We need the piece that ties a thin metal bellows to a ball screw's shaft in a servo coupling. Measure from the end of the bellows' cuff, positive towards the bellows.

- **Shaft:** 9 mm, g6 or h7, no keyway, plain for 14 mm. Its end may reach +5.9.
- **Cuff:** 18.36 mm outside, wall 0.22. Straight to +1.1, it turns inward by +1.4 to a root 12 mm inside, which must flex.
- **First fold:** 20.5 mm across, near face at +2.25, moving up to 0.4 mm towards you.
- **Ring at the far end of the bellows:** its face rests at +7.9, with an opening 10.6 mm across flats. Your part must stop it after 2 mm of travel.

It carries 1.75 Nm, reversing, at up to 15,000 rpm, dry, from -30 to +100 °C. Keep within 23 mm swept diameter and 8 mm behind the datum. The shaft must be released from the side. We make 1,500 a year.

The shaft has no key, so friction must carry 1.75 Nm. One M2 × 6 screw at 1,500 N draws a slit-off jaw onto it: 2 × 0.2 × 1,500 × 4.5 mm = 2.7 Nm. The head presses on its counterbore with 220 MPa, which calls for 7075-T6.

The hub is turned to 20 mm, drilled, tapped and milled, and the slits are sawn. The cross slit separates the jaw from the bellows seat and leaves a 0.6 mm floor under the groove.

An 18.4 mm wall centres the cuff in a groove 1.8 mm deep. Epoxy on that wall alone carries 3.0 MPa. Inside it, a recess 0.8 mm deep gives the first root room, and the rim stands 0.45 mm back from the fold.

The neck ends at +5.9 to stop the ring. At 11.4 mm diameter it overlaps the 10.6 mm opening, yet clears the 12 mm root by 0.3 mm all round.

The part in OpenSCAD (millimetres):

```openscad
// Clamp hub. Z runs from the clamp's end face towards the bellows.
// The brief's datum, the end of the cuff, is the groove's floor at Z = 5.5.

$fn = 96;

HUB_D = 20;
BORE = 9;  // ISO 286 H7, for a g6 or h7 shaft
EDGE = 0.2;  // chamfers
BORE_EDGE = 0.1;
HUB_L = 7.3;
HUB_JAW = 4.2;
SLIT = 0.7;
HINGE = 1.5;  // the lengthwise slit runs out in the far wall and leaves a hinge
SAW_D = 16;
SCREW_OFF = 7.6;  // screw axis from the shaft axis
SCREW_Z = 2.6;  // and from the end face
HEAD_SEAT = 2;  // counterbore floor from the middle of the slit
CBORE_D = 4.2;  // takes a knurled head at its largest, 3.98, and breaks out without a thin skin
CLEAR_D = 2.4;  // ISO 273 medium
SCREW_D = 2;
FOLDS = 4;
FOLD_PITCH = 1.65;
FOLD_W = 1;
BELLOWS_L = (FOLDS - 1) * FOLD_PITCH + FOLD_W;  // free, over the folds
HUB_GAP = 0.45;  // the rims stand back so that the end folds can flex
RING_GAP = 0.1;
RECESS_D = 18.4;
HUB_GROOVE_W = 2.2;
GROOVE_DEPTH = 1.8;
RECESS_DEPTH = 0.8;  // the first root flexes inside the hub
SPIGOT_H = 0.4;
NECK_D = 11.4;
STOP_TRAVEL = 2;
NECK_L = HUB_GAP + BELLOWS_L + RING_GAP - SPIGOT_H - STOP_TRAVEL;
eps = 0.01;

// Y of the saw's axis at the end of the lengthwise slit.
function saw_stop(jaw) =
    let (depth = jaw + SLIT / 2)
    HUB_D / 2 - HINGE - sqrt(depth * (SAW_D - depth));

// Where the screw's head bears, with Z pointing out of the counterbore.
module screw_seat() {
    translate([-HEAD_SEAT, -SCREW_OFF, SCREW_Z])
        rotate([0, -90, 0])
            children();
}

// The slits and the screw hole, which leave a half-round jaw on +X
// for the screw to draw onto the shaft.
module clamp_cuts(jaw) {
    slit_floor = jaw + SLIT / 2;
    saw_z = slit_floor - SAW_D / 2;

    // lengthwise slit
    rotate([90, 0, 90])
        linear_extrude(SLIT, center = true)
            translate([saw_stop(jaw), saw_z]) {
                circle(d = SAW_D);
                translate([-HUB_D, -SAW_D / 2])
                    square([HUB_D, SAW_D]);
            }

    // cross slit
    translate([0, -HUB_D, jaw])
        cube([HUB_D, 2 * HUB_D, SLIT]);

    // round corner where the slits meet
    rotate([90, 0, 0])
        linear_extrude(HUB_D)
            translate([0, slit_floor])
                circle(d = SLIT);

    screw_seat() {
        cylinder(d = CBORE_D, h = HUB_D);
        translate([0, 0, -HEAD_SEAT])
            cylinder(d = CLEAR_D, h = HEAD_SEAT + eps);
        translate([0, 0, -HUB_D])
            cylinder(d = SCREW_D, h = HUB_D);  // ISO 261 M2, tapped through the jaw
    }
}

// Collar and neck, with the bore, the recess and the cuff's groove.
module hub_body() {
    top = HUB_L + NECK_L;
    groove_r = RECESS_D / 2 - HUB_GROOVE_W;
    rotate_extrude()
        polygon([
            [BORE / 2 + EDGE, 0],
            [HUB_D / 2 - EDGE, 0],
            [HUB_D / 2, EDGE],
            [HUB_D / 2, HUB_L],
            [RECESS_D / 2, HUB_L],
            [RECESS_D / 2, HUB_L - GROOVE_DEPTH],
            [groove_r, HUB_L - GROOVE_DEPTH],
            [groove_r, HUB_L - RECESS_DEPTH],
            [NECK_D / 2, HUB_L - RECESS_DEPTH],
            [NECK_D / 2, top],
            [BORE / 2 + BORE_EDGE, top],
            [BORE / 2, top - BORE_EDGE],
            [BORE / 2, EDGE]
        ]);
}

difference() {
    hub_body();
    clamp_cuts(HUB_JAW);
}
```
